At the head end of an oud's neck, eleven strings need a piece that ends their sounding length sharply, spaces them and turns them down to their pegs. From a datum at the middle of its front lower edge, it sits on a neck 41 mm wide that ends 4 mm behind, against the end of a 2 mm fingerboard that the strings should clear by 0.3 to 0.5 mm; the single bass lies 16.85 mm left, and five pairs, 2.4 mm between their strings, are centred at −10.35, −3.85, 2.65, 9.15 and 15.65 mm. The strings, 1.1 mm for the bass down to 0.6 mm, pull 36 N each and leave 62° to 75° below the neck's line and up to 9° to the side, and 300 pieces a year are needed.

Turning a 36 N string down by 75° presses the piece onto the neck with 35 N, and pushes it against the fingerboard's end with 27 N. The strings therefore help the glue to hold it.

It is a milled acrylic bar, 41 x 6 x 3.5 mm. Each groove is sawn 0.1 mm wider than its string, so the string neither binds nor rattles. The floor starts 2.4 mm above the neck, 0.4 mm over the fingerboard, and falls away at 6° at once. The string thus touches first at the front edge, which fixes its sounding length.

Further back the floor bends down on a 2.5 mm radius to 80°, steeper than any string needs, so none meets a sharp corner in the floor. To make room for that bend, the bar overhangs the neck's end by 2 mm. The upper back edge is rounded to 3 mm.

Straight groove walls would end in sharp edges at the bar's underside, where the strings bend up to 9° sideways. From 0.4 mm above the underside, the walls therefore curve outward on a 0.5 mm radius, far beyond those 9°. This widens each groove by 0.2 mm on either side at the underside, and leaves at least 1 mm between neighbours.

The part in FreeCAD (millimetres):

```python
"""Nut."""

from itertools import accumulate
from math import cos, radians, sin
import FreeCAD as App
import Part
from FreeCAD import Vector

NUT_W = 41
BOARD_T = 2
NUT_L = 6
NUT_H = 3.5
NUT_R = 3
GROOVE_H, GROOVE_PLAY = BOARD_T + 0.4, 0.1  # each groove is so much wider than its string
GROOVE_FALL, GROOVE_CURVE = 6, [(37, -4), (2.5, -70)]  # the floor leads a string down to its peg
MOUTH_R, MOUTH_H = 0.5, 0.4  # the groove walls curve outward from this height, as the strings leave sideways
COURSE_NUT = 6.5
PAIR_NUT = 2.4
GAUGES = [1.1, 0.9, 0.9, 0.8, 0.8, 0.7, 0.7, 0.7, 0.7, 0.6, 0.6]


def knots(arcs):
    """Distances along a curve at which its arcs end."""
    return list(accumulate(radius * radians(abs(turn)) for radius, turn in arcs))


def station(arcs, run, left=0, heading=0):
    """The place at a distance along a curve and to the left of it."""
    x, y, angle = 0, 0, radians(heading)
    for k, (radius, turn) in enumerate(arcs):
        step = run if k == len(arcs) - 1 else min(run, radius * radians(abs(turn)))
        radius *= 1 if turn > 0 else -1
        x, y = x - radius * sin(angle), y + radius * cos(angle)
        angle += step / radius
        x, y = x + radius * sin(angle), y - radius * cos(angle)
        run -= step
    return x - left * sin(angle), y + left * cos(angle)


def band(arcs, start, end, right, left, heading=0):
    """A strip that follows a curve."""
    def point(run, side):
        return Vector(0, *station(arcs, run, side, heading))

    runs = [start, *(k for k in knots(arcs)[:-1] if start < k < end), end]
    strip = [
        Part.Arc(point(a, right), point((a + b) / 2, right), point(b, right)).toShape()
        for a, b in zip(runs, runs[1:])
    ]
    strip.append(Part.LineSegment(point(end, right), point(end, left)).toShape())
    runs.reverse()
    for a, b in zip(runs, runs[1:]):
        strip.append(Part.Arc(point(a, left), point((a + b) / 2, left), point(b, left)).toShape())
    strip.append(Part.LineSegment(point(start, left), point(start, right)).toShape())
    return Part.Face(Part.Wire(strip))


def string_xs(course, pair):
    return [-2.5 * course, *((c - 2.5) * course + side * pair / 2 for c in range(1, 6) for side in (-1, 1))]


def mouth(x, half):
    """A slot through the bar, whose walls curve outward to the underside."""
    (mid, mid_z), (end, end_z) = (station([(MOUTH_R, 70)], MOUTH_R * radians(turn), 0, -90) for turn in (35, 70))

    def point(across, up):
        return Vector(x + across, -2 * NUT_L, MOUTH_H + up)

    outline = Part.Wire([
        Part.LineSegment(point(half, 2 * NUT_H), point(half, 0)).toShape(),
        Part.Arc(point(half, 0), point(half + mid, mid_z), point(half + end, end_z)).toShape(),
        Part.LineSegment(point(half + end, end_z), point(-half - end, end_z)).toShape(),
        Part.Arc(point(-half - end, end_z), point(-half - mid, mid_z), point(-half, 0)).toShape(),
        Part.LineSegment(point(-half, 0), point(-half, 2 * NUT_H)).toShape(),
        Part.LineSegment(point(-half, 2 * NUT_H), point(half, 2 * NUT_H)).toShape(),
    ])
    return Part.Face(outline).extrude(Vector(0, 4 * NUT_L, 0))


NUT_XS = [x - PAIR_NUT / 4 for x in string_xs(COURSE_NUT, PAIR_NUT)]  # both outer strings lie as far from the edge

nut = Part.makeBox(NUT_W, NUT_L, NUT_H, Vector(-NUT_W / 2, 0, 0))
top_edges = [
    edge for edge in nut.Edges
    if all(v.Y > NUT_L - 0.01 and v.Z > NUT_H - 0.01 for v in edge.Vertexes)
]
nut = nut.makeFillet(NUT_R, top_edges)

strip = band(GROOVE_CURVE, -1, knots(GROOVE_CURVE)[-1] + 1, 0, NUT_H, -GROOVE_FALL)
for x, gauge in zip(NUT_XS, GAUGES):
    half = (gauge + GROOVE_PLAY) / 2
    reach = half + MOUTH_R
    groove = strip.translated(Vector(x - reach, 0, GROOVE_H)).extrude(Vector(2 * reach, 0, 0))
    nut = nut.cut(groove.common(mouth(x, half)))

result = nut.removeSplitter()
Part.show(result)
```
